The water gauge of a cooler is a flag on an upright plastic stick, and this part lifts it. Datum is the shoulder at the stick's lower end.

Below the shoulder a tongue 3 mm thick, 5 mm wide and 14 mm long points down. It has two pairs of barbs that spread to 8 mm. The shoulder itself is 8 mm wide. The stick weighs about 5.5 g and slides in a loose guide, so leave at least 15 g of spare lift for friction and scale.

The tank's walls leave a radius of 27 mm round the stick's axis. At the lowest position there is 50 mm below the shoulder before anything is in the way. The part sits in hard water, sometimes with ice, and is pushed on by hand. We need 30,000 a year.

Closed-cell foam floats even when scratched, whereas a hollow moulding sinks once a seam leaks. The foam expands in a shut mould, which gives the finished shape and a skin.

A cylinder 42 mm across and 28 mm high leaves 6 mm to the nearest wall. It displaces about 36 cm³ and weighs 3.9 g. With the 5.5 g stick it carries 9.4 g, so some 26 g of lift is left for friction and scale. It rides with about 8 mm of its height under water.

The socket is 3 x 6 mm at its mouth, 2.5 x 5.5 mm at its floor and 14 mm deep, as long as the tongue. The 5 mm tongue slides in, its 3 mm thickness squeezes the foam by up to 0.25 mm on each side, and the 8 mm barbs bite 1 to 1.2 mm into the foam on each side, so no glue is needed. The sides taper by 2 degrees toward the bottom to leave the mould, and the lower edge is rounded to 6 mm.

The part in FreeCAD (millimetres):

```python
"""Float."""

import FreeCAD as App
import Part
from FreeCAD import Vector
from math import radians, tan

DRAFT = 1
FLOAT_D = 42
FLOAT_H = 28
STICK_T = 3


def rectangle(length, width, z):
    x, y = length / 2, width / 2
    return Part.makePolygon(
        [Vector(-x, -y, z), Vector(x, -y, z), Vector(x, y, z), Vector(-x, y, z), Vector(-x, -y, z)]
    )


def block(length, width, start, end, draft=DRAFT):
    """A rectangle at height start, drawn in by the draft on its way to height end."""
    inset = 2 * abs(end - start) * tan(radians(draft))
    return Part.makeLoft(
        [rectangle(length - inset, width - inset, end), rectangle(length, width, start)],
        True,  # solid
        True,  # ruled
    )


def post(diameter, start, end, draft=DRAFT):
    radius, other = diameter / 2, diameter / 2 - abs(end - start) * tan(radians(draft))
    return Part.makeCone(
        radius, other, abs(end - start), Vector(0, 0, start), Vector(0, 0, end - start)
    )


FLOAT_SOCKET = 14
STICK_NECK = 5

body = post(FLOAT_D, 0, -FLOAT_H, 2)
bottom_edges = [e for e in body.Edges if e.BoundBox.ZMax < -FLOAT_H + 0.1]
body = body.makeFillet(6, bottom_edges)

result = body.cut(block(STICK_T, STICK_NECK + 1, 0, -FLOAT_SOCKET))
Part.show(result)
```
